This is the main body of a Ø70 robot joint drive; it passes up to 37 N m from the reducer to the next link. Measure forward from the face on the link, which is held by six M3 on Ø62 and a Ø3 pin. A Ø54 cover closes this end. A brake Ø40 fills 4.5 to 13 mm, on three M2 screws on Ø34. A 12 x 21 x 5 bearing, which locates the rotor, sits at 13 to 18. The stator's core, Ø48, lies at 23.5 to 37.5, its winding 4 mm longer each way. A seal disc and the reducer's ring, both Ø60, seat at 41.8 with eight M3 on Ø54. The front housing meets at 47, with six M2.5 on Ø65. A 14 x 5.6 socket enters from the side at 10 mm. 240 a year.

All the round seats share one axis, so I turn the part from 6061 bar, drill it from both ends and mill the socket's slot from the side. It is then black anodised.

A single inner wall, 6 mm thick, does three jobs: it seats the tail bearing against a 1 mm lip, carries the brake, and separates it from the winding. The stator is bonded into a Ø48.04 bore and stops on a narrow shoulder, beyond which the bore is Ø46.4 and clears the winding.

Reducer ring and link are both screwed to this piece, so the gear torque never reaches the M2.5 tie screws. At 37 N m each ring screw place passes 171 N and each link screw place 199 N.

The pin hole lies opposite the socket's slot, and both fall between link threads. A Ø2.6 hole through the wall lets the motor leads past the brake.

The model, in OpenSCAD:

```openscad
// Small motor housing.
//
// z = 0 is the drive's output face, in front of this part, and depths count back from it.
// The face on the link lies at z = -74, and forward is +z.

$fn = 96;
eps = 0.01;

SLIP = 0.04;  // a pilot or a bonded seat is this much under its bore
DOWEL_GRIP = 0.01;  // a dowel is pressed into a hole this much narrower
SLIDE = 0.02;  // a dowel or a bearing ring slides in a hole this much wider
BREAK = 0.4;  // lead-in chamfer on turned edges
CAP_AT = 1;
SPLINE_PILOT = 1.5;  // the circular spline stands this far out of the motor housing, and centres the gear housing
SPLINE_BOLT = 3;
SPLINE_THREAD = 10;
CARRIER_T = 1.7;
BRAKE_H = 8.5;
SOCKET = [14, 5.6];
BOLTS = [0:60:300];  // angles of the housing's threads
TIES = [30:60:330];  // tie screws
HOUSING_DOWEL = 270;
BOARD_BOLTS = [90, 210, 330];
MOTOR_LEADS = 150;

od = 70;
length = 74;
cover_d = 54;
pcd = 62;
bolt = 3;
dowel = [3, 8];
tie = 2.5;
tie_pcd = 65;
tie_length = 30;
spline_d = 60;
spline_pcd = 54;
spline_bolts = 8;
spline_at = 25.5;
spline_w = 5;
stator_d = 48;
stack = 14;
overhang = 4;
rim = 1.2;
phases = 2.4;
tail = [12, 21, 5];  // bearing 6801: bore, outside diameter, width
brake_d = 40;
board_pcd = 34;
board_bolt = 2;

tie_at = CAP_AT + tie;
case_at = spline_at + SPLINE_PILOT;
spline_end = spline_at + spline_w;
pocket_at = spline_end + CARRIER_T;
stack_at = spline_end + overhang + 2;
stack_end = stack_at + stack;
wall_at = stack_end + overhang + 0.5;
tail_at = wall_at + 1;
brake_at = tail_at + tail[2];
cover_at = brake_at + BRAKE_H;
leads_d = brake_d + phases + 0.6;
socket_at = brake_at + 3;

relief = stator_d - 2 * rim + 0.8;
seat = tail[1] + SLIDE;
lip = tail[1] - 3;
room = cover_d - 2;
bore = stator_d + SLIP;

motor_housing_steps = [
    [spline_d, case_at], [od, case_at],
    [od, length], [cover_d, length],
    [cover_d, cover_at], [room, cover_at],
    [room, brake_at], [seat, brake_at],
    [seat, tail_at], [lip, tail_at],
    [lip, wall_at], [relief, wall_at],
    [relief, stack_end], [bore, stack_end],
    [bore, pocket_at], [spline_d, pocket_at]
];

// The half section [radius, z] of a turned piece from its corners [diameter, depth],
// listed clockwise, with each outside corner chamfered.
function broken(steps, size = BREAK) =
    let (corners = [for (s = steps) [s[0] / 2, -s[1]]], n = len(corners))
    [for (i = [0:n - 1])
        let (
            corner = corners[i],
            back = corners[(i + n - 1) % n] - corner,
            on = corners[(i + 1) % n] - corner,
            cut = min(size, 0.3 * norm(back), 0.3 * norm(on))
        )
        each cross(on, back) < 0
            ? [corner + back / norm(back) * cut, corner + on / norm(on) * cut]
            : [corner]
    ];

// The turned body through these corners.
module turn(steps, size = BREAK) {
    rotate_extrude($fn = 192)
        polygon(broken(steps, size));
}

// Holes along z between two depths, on a circle at these angles.
module drill(circle_d, angles, diameter, top, bottom) {
    for (a = angles)
        rotate([0, 0, a])
            translate([circle_d / 2, 0, -bottom])
                cylinder(d = diameter, h = bottom - top);
}

// A slot along +y from the axis, size[0] wide overall and size[1] high.
module socket_slot(size) {
    rotate([-90, 0, 0])
        hull()
            for (side = [-1, 1])
                translate([side * (size[0] - size[1]) / 2, 0, 0])
                    cylinder(d = size[1], h = od / 2 + 1);
}

difference() {
    turn(motor_housing_steps);
    drill(tie_pcd, TIES, tie, case_at - eps, tie_at + tie_length + tie);
    drill(spline_pcd, [for (k = [0:spline_bolts - 1]) (k + 0.5) * 360 / spline_bolts],
        SPLINE_BOLT, pocket_at - eps, pocket_at + SPLINE_THREAD);
    drill(pcd, BOLTS, bolt, length - 3.5 * bolt, length + eps);
    drill(pcd, [HOUSING_DOWEL], dowel[0] - DOWEL_GRIP, length - dowel[1] / 2 - 1, length + eps);
    drill(board_pcd, BOARD_BOLTS, board_bolt, wall_at - eps, brake_at + eps);
    drill(leads_d, [MOTOR_LEADS], phases + 0.2, wall_at - eps, brake_at + eps);  // way of the motor's leads
    translate([0, 0, -socket_at])
        socket_slot(SOCKET);
}
```
